When a pump's servo has moved far enough, this lever closes the control spool again. The datum is the centre of the pin that joins it to the spool; the servo lies below.

- Spool: a tongue 5.2 mm thick, with a 4 mm pin through it that the lever must hold.
- A second 4 mm pin, 10 mm below, takes commands from two levers, one on each side, whose inner faces are 12.5 mm apart.
- Servo pin: 6 mm, 72 mm below. It moves from 11.2 mm on one side of the datum to 10.8 on the other, while the spool may shift by 3.5 to 4.5 mm. The part that carries this pin has its face 4 mm from the lever's middle plane.
- Spring load: under 30 N.
- Wear must stay small, since play becomes flow error.
- 2,400 a year, in oil.

Loads are tiny, so wear and room decide. The lever is milled from sawn square bar in 31CrMoV9 and nitrided to keep the fork from wearing.

The upper part is 12 mm square, leaving 0.25 mm to the command lever on each side. A 5.5 mm slot straddles the spool's tongue, and two reamed holes, 10 mm apart, grip their pins by a light press.

Below 36 mm the lever thins to 6 mm. At the full 12 mm it would run into the part that carries the servo pin; thinned, it passes with 1 mm to spare.

The distance between spool pin and servo pin changes as the lever swings, from 72 to about 73.5 mm. The foot is therefore an open fork, 6.1 mm wide, from 67 to 79 mm down, and the 6 mm pin stays inside it throughout with 0.1 mm of play.

The part in build123d (millimetres):

```python
"""Feedback lever."""

from math import radians, tan
from typing import NamedTuple
from build123d import *

X = Vector(1, 0, 0)
DOWN = (Align.CENTER, Align.CENTER, Align.MAX)
LIGHT_PRESS = 0.012
LEAD_SLOPE = tan(radians(30))
SELECTOR_DROP = 10
LEVER_W = 12
CLEVIS_W = 5.5
SELECTOR_D = 4


class Bore(NamedTuple):
    """A round hole from its mouth. kind: drill, flat (square floor), fit (H7), tap, lead (a cone), oil (gun-drilled) or deep (gun-drilled, H7)."""
    at: Vector
    along: Vector
    d: float
    depth: float
    kind: str = "drill"
    pitch: float = 0


def hole(at, along, d, depth, kind="drill"):
    return [Bore(Vector(at), along, d, depth, kind)]


def dowelled(at, along, d, depth):
    return hole(at, along, d - LIGHT_PRESS, depth, "fit")


def every(groups):
    return [item for group in groups for item in group]


def drill(bores):
    add([Solid.make_cone(b.d / 2 + b.depth * LEAD_SLOPE, b.d / 2 - LEAD_SLOPE, b.depth + 1, Plane(b.at, z_dir=b.along)) if b.kind == "lead"
         else Solid.make_cylinder(b.d / 2, b.depth + 3, Plane(b.at - 3 * b.along, z_dir=b.along)) for b in bores], mode=Mode.SUBTRACT)


LEVER_TOP, LEVER_STEP, LEVER_END, FORK_T, FORK_W, FORK_L, CLEVIS_L = 4, -36, -79, 6, 6.1, 12, 9.5  # from the spool's pin
FEEDBACK_HOLES = every(dowelled((LEVER_W / 2, 0, z), -X, SELECTOR_D, LEVER_W + 1) for z in (0, -SELECTOR_DROP))

with BuildPart() as lever:
    with Locations((0, 0, LEVER_TOP)):
        Box(LEVER_W, LEVER_W, LEVER_TOP - LEVER_STEP, align=DOWN)
        Box(FORK_T, LEVER_W, LEVER_TOP - LEVER_END, align=DOWN)
        Box(CLEVIS_W, LEVER_W, CLEVIS_L, align=DOWN, mode=Mode.SUBTRACT)
    with BuildSketch(Plane.YZ):
        with Locations((0, LEVER_END)):
            SlotOverall(2 * FORK_L, FORK_W, rotation=90)
    extrude(amount=FORK_T, both=True, mode=Mode.SUBTRACT)
    drill(FEEDBACK_HOLES)

result = lever.part
```
